- Joins a landing leg to the underside of a drone's hub.
- Datum: the point where the leg's axis meets the hub's lower plate; x points outward. The leg leans 20 degrees outward from the vertical.
- Leg: carbon tube, 30 mm outside, 27 mm inside. Its end is square and lies 12 mm down the axis. It has no hole here, and crews must be able to replace it.
- Plate: 2.5 mm carbon with 3.2 mm holes at x -14 and 19, y ±21, for M3 x 8 screws from above.
- Level landing: 486 N upward at the foot, 212 mm further out.
- Weight on the skids' tips: 1.1 kN pull along the leg.
- Grit and wet grass; 600 a year.

The socket must turn a flat plate into a 20 degree seat and grip a plain tube. I mill it from aluminium 6061-T6, with a second setting for the tilted flange.

The flange is 42 x 52 mm. In a landing it tips on its outer edge: 486 x 189 / 37.5 = 2.4 kN, shared by the two inner screws. They sit at the thick end of the wedge, where there is depth for a 6.5 mm thread.

The bore is 30.1 mm and holds 30 mm of tube against a shoulder, with a 26 mm hole beyond. The wall is 2.45 mm, thin enough to close. Two M3 screws pull a 12 mm wide ear together across a 1.5 mm slit. The flange can't close with them: it is screwed to the plate on both sides of the ear, and the plate would hold it open even if the slit ran on through it. With the ring joined to the flange all round, I could count on the lower screw only, for half of the 1.7 kN that I estimate for two: 0.85 kN, which misses the 1.1 kN pull by 0.25 kN. So a 1.5 mm cross slit right under the flange, from the ear's side to the middle of the bore, frees the ring's upper end; the long slit ends there, and the flange stays whole. Both screws then grip, by my estimate with 0.6 kN to spare. The half ring that is left, with a section modulus of 950 mm3, carries the landing's 486 x 212 = 103 N m at 108 MPa, against a yield of 240 MPa. A test must confirm the grip of 1.7 kN.

CAD program (CadQuery, mm):

```python
"""Strut socket. Its origin lies on the lower plate, on the axis of the strut (the leg). z runs up along the strut, so the plate lies tilted 20 degrees about y."""

import math
import cadquery as cq

M3, M3_CORE, M3_CLEAR, M3_SEAT = 3, 2.5, 3.2, 6.2
CLAMP_PLAY = 0.1
LEAD_IN = 0.4
SLIT_W = 1.5
SOCKET_THREAD = 6.5
SOCKET_DRILL = 9
POCKET_CORNER = 4.2
SKID_D = 30
STRUT_LEAN = 20
LEG_BORE = SKID_D + CLAMP_PLAY
LEG_PASSAGE = 26
LEG_CLAMP_D = 35
LEG_EAR_W, LEG_EAR_REACH, LEG_SCREW_Y = 12, 24, 20
FLANGE_X, FLANGE_L, FLANGE_W, FLANGE_CORNER = 2.5, 42, 52, 5
FLANGE_SCREW_XS, FLANGE_SCREW_Y = (-14, 19), 21
FLANGE_FOOT, LEG_SOCKET_L, LEG_SOCKET_SCREWS = 12, 42, (22, 36)
SIDES = (1, -1)


def turned(*points):
    """A profile of (radius, height) points, revolved about z."""
    return cq.Workplane("XZ").polyline(points).close().revolve(360, (0, 0), (0, 1))


def blind_thread(thread, drill):
    """What a tapped M3 hole takes away below z = 0: the thread, the rest of the core hole and the drill's point."""
    point = M3_CORE / 2 / math.tan(math.radians(59))
    return turned((0, 0), (0, -drill - point), (M3_CORE / 2, -drill), (M3_CORE / 2, -thread), (M3 / 2, -thread), (M3 / 2, 0))


def pinch_hole(seat):
    """What an M3 pinch screw takes away: seat and clearance above the slit at z = 0, thread below it."""
    far = 3 * seat
    return turned((0, far), (0, -far), (M3 / 2, -far), (M3 / 2, 0), (M3_CLEAR / 2, 0), (M3_CLEAR / 2, seat), (M3_SEAT / 2, seat), (M3_SEAT / 2, far))


lean = math.radians(STRUT_LEAN)
flange = cq.Plane(origin=(0, 0, 0), xDir=(math.cos(lean), 0, -math.sin(lean)), normal=(math.sin(lean), 0, math.cos(lean)))
foot = (0, 0, -FLANGE_FOOT)

# The clamp ring with its ear, blended into it
root = -math.sqrt(LEG_CLAMP_D**2 - LEG_EAR_W**2) / 2
ear = (
    cq.Workplane("XY", origin=foot)
    .center(0, -LEG_EAR_REACH / 2)
    .rect(LEG_EAR_W, LEG_EAR_REACH)
    .extrude(FLANGE_FOOT - LEG_SOCKET_L)
)
clamp = (
    cq.Workplane("XY", origin=foot)
    .circle(LEG_CLAMP_D / 2)
    .extrude(FLANGE_FOOT - LEG_SOCKET_L)
    .union(ear)
    .edges("|Z")
    .edges(cq.selectors.BoxSelector((-LEG_EAR_W, root - 1, -LEG_SOCKET_L), (LEG_EAR_W, root + 1, 0)))
    .fillet(POCKET_CORNER)
)

# The bore with its lead-in, and the passage through the flange
r = LEG_BORE / 2
bore = turned(
    (0, -LEG_SOCKET_L),
    (r + LEAD_IN, -LEG_SOCKET_L),
    (r, LEAD_IN - LEG_SOCKET_L),
    (r, -FLANGE_FOOT),
    (LEG_PASSAGE / 2, -FLANGE_FOOT),
    (LEG_PASSAGE / 2, LEG_SOCKET_L),
    (0, LEG_SOCKET_L),
)

threads = (
    cq.Workplane(flange)
    .pushPoints([(x, s * FLANGE_SCREW_Y) for x in FLANGE_SCREW_XS for s in SIDES])
    .eachpoint(blind_thread(SOCKET_THREAD, SOCKET_DRILL).val(), True)
)
pinches = (
    cq.Workplane("YZ")
    .pushPoints([(-LEG_SCREW_Y, -z) for z in LEG_SOCKET_SCREWS])
    .eachpoint(pinch_hole(LEG_EAR_W / 2).val(), True)
)

# The long slit ends in a cross slit under the flange, which frees the ring's upper end, so that both screws draw it shut on the strut
slits = cq.Workplane("XY", origin=(0, -FLANGE_W / 2, -FLANGE_FOOT))
long_slit = slits.rect(SLIT_W, FLANGE_W).extrude(-LEG_SOCKET_L, combine=False)
cross_slit = slits.rect(FLANGE_W, FLANGE_W).extrude(-SLIT_W, combine=False)

below_foot = cq.Workplane("XY", origin=foot).rect(4 * FLANGE_W, 4 * FLANGE_W).extrude(-2 * LEG_SOCKET_L)
socket = (
    cq.Workplane(flange)
    .center(FLANGE_X, 0)
    .rect(FLANGE_L, FLANGE_W)
    .extrude(-LEG_SOCKET_L)
    .edges(cq.selectors.ParallelDirSelector(flange.zDir))
    .fillet(FLANGE_CORNER)
    .cut(below_foot)
    .union(clamp)
    .cut(bore)
    .cut(threads)
    .cut(pinches)
    .cut(long_slit)
    .cut(cross_slit)
)

result = socket
```
